The outer arm of a log handler is a welded box. This part is one of its two side walls; 80 a year. Datum: the elbow pin at (0, 0), the wrist pin at (−1275, 0).

- Cross tubes pass through both walls: 84 mm at the elbow, 70 mm at the wrist and 70 mm at (−1065, 18).
- Steel plates 8 mm thick and 100 mm wide close the box between the walls, along the edges. Their seams are welded from outside.
- A lever plate is fixed to the wall's outside above the elbow, from x = −80 back, and carries a cylinder pin at (268, 225).
- The elbow turns in a fork 140 mm wide and 110 mm deep from the pin.
- Worst bending, when the folded arm is pressed on the ground: from zero at the wrist to 38 kN·m at the elbow.
- Outdoors, knocked by logs.

The bending grows from wrist to elbow, so the wall should grow with it. I cut it from 8 mm S355 plate. The profile is free with that process, and it welds well.

The outline starts with a 50 mm radius at the wrist and deepens to about 195 mm just outboard of the elbow. There the box is 116 mm wide with a section modulus of about 245,000 mm³. The moment is 38 × 1,080 / 1,275 = 32 kN·m, which gives 131 MPa. Beyond that the wall rises to a crest near (170, 305), which backs the lever plate. A 55 mm nose round the elbow pin turns freely in the fork.

Along the closing plates the wall stops 6 mm short of their outer faces. Each long seam is then an open corner, which the weld fills down to a 2 mm root face. The three holes are 0.4 mm over the cross tubes, so these slide in before welding.

The model, in build123d:

```python
"""Stick side."""

import math
from collections import namedtuple
from functools import cache
from build123d import *

STICK_L = 1275
LEAD_IN = 1
ROOT_FACE = 2
STICK_T = 8
STICK_TIP_R = 50
STICK_NOSE_R = 55
STICK_CREST = (170, 305)
STICK_THROAT = (-195, -22, -66)
LINK_PIVOT = (-1065, 18)
WRIST_BOSS_D = 70


def polar(r, angle, centre=(0, 0)):
    return centre[0] + r * math.cos(math.radians(angle)), centre[1] + r * math.sin(math.radians(angle))


def bearing(a, b):
    return math.degrees(math.atan2(b[1] - a[1], b[0] - a[0]))


def tangent(a, b):
    """The straight from round a to round b of an outline that runs anticlockwise: its start, end and direction."""
    way = bearing(a, b) - math.degrees(math.asin((b[2] - a[2]) / math.dist(a[:2], b[:2])))
    return polar(a[2], way - 90, a), polar(b[2], way - 90, b), way


def outline(*rounds):
    """A face whose edge runs anticlockwise from round to round."""
    straights = [tangent(a, b) for a, b in zip(rounds, rounds[1:] + rounds[:1])]
    with BuildSketch() as face:
        with BuildLine():
            for k, (start, end, way) in enumerate(straights):
                Line(start, end)
                if rounds[(k + 1) % len(rounds)][2]:
                    TangentArc(end, straights[(k + 1) % len(rounds)][0], tangent=polar(1, way))
        make_face()
    return face.sketch


def arcs(start, *moves):
    """A face edged by straights (a point) and arcs (a point on the way, and the end)."""
    with BuildSketch() as face:
        with BuildLine():
            here = start
            for move in moves:
                if isinstance(move[0], tuple):
                    ThreePointArc(here, *move)
                    here = move[1]
                else:
                    Line(here, move)
                    here = move
            if here != start:
                Line(here, start)
        make_face()
    return face.sketch


Knee = namedtuple("Knee", "start way first radius angle second")  # straight, bend (to the left if radius > 0) and straight


def knee(a, bend, b, trim=(0, 0)):
    (p, q, way), (r, s, after) = tangent(a, bend), tangent(bend, b)
    return Knee(polar(trim[0], way, p), way, math.dist(p, q) - trim[0], bend[2], (after - way + 180) % 360 - 180, math.dist(r, s) - trim[1])


def beside(k, offset):
    """Five points of the line that runs at an offset to the left of a knee: start, three on the bend, end."""
    bend = [polar(k.radius - offset, k.angle * f - 90, (k.first, k.radius)) for f in (0, 0.5, 1)]
    return [(0, offset), *bend, polar(k.second, k.angle, bend[2])]


def band(k, near, far):
    a, b = beside(k, near), beside(k, far)
    return arcs(a[0], a[1], (a[2], a[3]), a[4], b[4], b[3], (b[2], b[1]), b[0])


def laid(face, start, way):
    return Pos(*start) * Rot(0, 0, way) * face


def rectangle(x0, x1, y0, y1, radius=0):
    with BuildSketch() as face:
        with Locations(((x0 + x1) / 2, (y0 + y1) / 2)):
            RectangleRounded(x1 - x0, y1 - y0, radius) if radius else Rectangle(x1 - x0, y1 - y0)
    return face.sketch


Flat = namedtuple("Flat", "face t holes bores taps windows", defaults=((), (), (), ()))


def plate(flat):
    with BuildPart() as part:
        extrude(flat.face, flat.t, dir=(0, 0, 1))
        for window in flat.windows:
            extrude(window, flat.t, dir=(0, 0, 1), mode=Mode.SUBTRACT)
        for d, centres in (*flat.holes, *flat.bores, *flat.taps):
            with Locations(*centres):
                Hole(d / 2)
        for d, centres in flat.bores:
            rims = part.edges().filter_by(GeomType.CIRCLE)
            chamfer([e for e in rims if abs(e.radius - d / 2) < 1e-6 and any(math.dist(tuple(e.arc_center)[:2], c) < 1e-6 for c in centres)], LEAD_IN)
    return part.part


def seat(d):
    """The cut hole that a boss or bar is welded into."""
    return d + 0.4


NOSE_BOSS_D = 84


def box_side(rounds, t, knees, straights=()):
    """The side of a box stops short of its flange plates' outer faces, so that each long seam is an open corner, welded through to its root face."""
    with BuildSketch() as face:
        add(outline(*rounds))
        for k in knees:
            add(laid(band(k, -1, t - ROOT_FACE), k.start, k.way), mode=Mode.SUBTRACT)
        for start, end, way in straights:
            add(laid(rectangle(0, math.dist(start, end), -1, t - ROOT_FACE), start, way), mode=Mode.SUBTRACT)
    return face.sketch


STICK_ROUNDS = ((-STICK_L, 0, STICK_TIP_R), STICK_THROAT, (0, 0, STICK_NOSE_R), (*STICK_CREST, 0))
REAR_EDGE, _, END_EDGE, FRONT_EDGE = (tangent(a, b) for a, b in zip(STICK_ROUNDS, STICK_ROUNDS[1:] + STICK_ROUNDS[:1]))
REAR = knee(*STICK_ROUNDS[:3])
STICK_SIDE = Flat(box_side(STICK_ROUNDS, STICK_T, [REAR], (END_EDGE, FRONT_EDGE)), STICK_T, holes=[(seat(NOSE_BOSS_D), [(0, 0)]), (seat(WRIST_BOSS_D), [(-STICK_L, 0), LINK_PIVOT])])


@cache
def make_stick_side():
    return plate(STICK_SIDE)


result = make_stick_side()
```
